- Job: an upright in the frame of a 130 kg wheeled robot. It joins a floor beam to a cross beam above.
- Both beams are steel, 30 mm wide and level. The gap between their faces is 205 mm. Datum: the middle of the lower beam's top face.
- Two of the four posts also carry a rear suspension pivot. Its steel bracket is 36 mm high, centred 55 mm above the datum, against the post's rear face. The pivot's axis lies 43 mm behind the post's centreline.
- Worst load at that pivot: 1.0 kN forward or back, with 0.6 kN down.
- Road spray and stone chips.
- 400 a year; all four should be alike.

Steel beams above and below call for a post that welds to them, so I take S235 square tube, sawn square to 205 mm. A 30 mm side matches the beams' width and gives the bracket a flat face.

The wall is 2 mm. With the ends taken as hinged, the level force gives 1,000 × 0.055 × 150 / 205 = 40 N m. The offset down load adds at most 600 × 0.043 = 26 N m. On a section modulus of 1,865 mm³ that makes 35 MPa, against a yield of 235, which leaves room for the welds and for fatigue.

There are no holes. The two posts without a pivot could be lighter, but one length and one section keep all four interchangeable.

CAD program (CadQuery, mm):

```python
"""Hoop post. x points up; the datum, the lower beam's top face, lies at x = 155."""

import cadquery as cq

TUBE, TUBE_WALL, TUBE_R = 30, 2, 3
FLOOR_Z = 140
HOOP_Z = 375

HALF = TUBE / 2


def tube_section():
    inner = TUBE - 2 * TUBE_WALL
    return (
        cq.Sketch()
        .rect(TUBE, TUBE)
        .vertices()
        .fillet(TUBE_R)
        .reset()
        .face(cq.Sketch().rect(inner, inner).vertices().fillet(TUBE_R - TUBE_WALL), mode="s")
    )


start = FLOOR_Z + HALF
end = HOOP_Z - HALF

result = cq.Workplane("YZ").workplane(offset=start).placeSketch(tube_section()).extrude(end - start)
```
